The saw frame travels 374 mm up and down and must trip a limit switch near each end. Design the part that hangs from the frame and carries the two trip dogs past the switches.

Measure down from the underside of the frame's return channel, a flat steel floor 4 mm thick. The dogs are rings of 20 mm bore, 32 mm outside diameter and 24 mm length, each with one M6 set screw. Their middles sit at 69 and 482 mm, and the fitter must be able to shift them. They go on from below.

The switch plungers point at the dogs' axis from the side. Their free tips are 13 mm from it, so a dog presses them in by up to 3 mm; between the dogs nothing may touch them. With the frame lowest, the deck is 500 mm down. Coolant and chips fall here. 400 a year.

A straight round rod, sawn from S235 bright bar and welded to the channel at its upper end. The free lower end lets the dogs slide on, and the plain surface lets each be clamped at any height.

- **Diameter 19.97 mm.** Bright bar fits the dogs' 20 mm bore as it comes, with no turning. Its surface lies 10 mm from the axis, so it passes the plungers' tips with 3 mm to spare.
- **Length 495 mm.** The lower dog ends at 482 + 12 = 494 mm, so it is held over its full length. The deck comes up to 500 mm, which leaves 5 mm.
- **Stiffness.** A side force of 10 N at the lower dog bends the rod by 10 x 482³ / (3 x 210 000 x 7810) = 0.23 mm. That is small beside the 3 mm by which a dog can press the plunger, so the rod needs no support at its lower end.

CAD program (CadQuery, mm):

```python
"""Trip rod, drawn upside down: z = 0 is its welded upper end, at the channel's underside, and z counts down from there."""

import cadquery as cq

DECK_Z = (513, 523)
LIFT_RANGE = (-9, 365)
TRIP_D = 20
CHANNEL_Z = 1032

TRIP_LONG = CHANNEL_Z - DECK_Z[1] + LIFT_RANGE[0] - 5
outside = TRIP_D - 0.03
length = TRIP_LONG

result = cq.Workplane("XY").circle(outside / 2).extrude(length)
```
